The bell of our pocket cornet is spun from 0.5 mm brass sheet, and a bare edge that thin would bend at the first knock and cut fingers. The sheet's edge will be rolled back over a core. Please design that core, one per bell, 600 a year.

Take the bell's axis as datum. At its mouth the inside of the sheet is 79 mm in diameter, and there the wall flares out at about 35° to the plane of the mouth. The core lies against the outside of the wall at that edge, with a few hundredths of a millimetre to spare, and the sheet is then closed round it for three quarters of a turn. The sheet is annealed but cracks if it is rolled too sharply. Once closed, the core cannot be seen.

A round wire lets the sheet roll evenly, and 2 mm is thick enough: the sheet bends round a 1 mm radius, twice its own thickness. In bending, the wire's second moment is π x 2⁴ / 64 = 0.79 mm⁴. A 3 mm strip of the bare sheet has 0.03 mm⁴, so the edge becomes some 25 times stiffer.

The ring's centre line follows from the flare. From the inside edge it stands off by the sheet, the clearance and the wire's radius: 39.5 + 1.52 x sin 35° gives a radius of about 40.4 mm.

It is C260 brass like the sheet, so damp between them causes no galvanic corrosion. The wire is bent through a full 360° on the wire bender, and left unplated because the rim hides it.

The model, in FreeCAD:

```python
"""Rim wire."""

import FreeCAD as App
import Part
from FreeCAD import Vector

WALL = 0.5
FLARE = [(9.7, 0), (10.8, 33), (12.2, 59), (14.3, 84), (16.4, 103), (18.7, 117), (22, 131), (26.3, 142.5), (32, 151.5), (39.5, 158.5)]
RIM_WIRE = 2


def flare():
    """The inside of the bell's wall, from the bow to the rim."""
    curve = Part.BSplineCurve()
    curve.interpolate([Vector(x, y, 0) for x, y in FLARE])
    return curve.toShape()


RIM_EDGE = flare()
RIM_WAY = RIM_EDGE.tangentAt(RIM_EDGE.LastParameter)
RIM_OUT = Vector(RIM_WAY.y, -RIM_WAY.x, 0)
RIM_CENTRE = Vector(*FLARE[-1], 0) + RIM_OUT * (WALL + RIM_WIRE / 2 + 0.02)

wire = Part.makeTorus(RIM_CENTRE.x, RIM_WIRE / 2)

result = wire
Part.show(result)
```
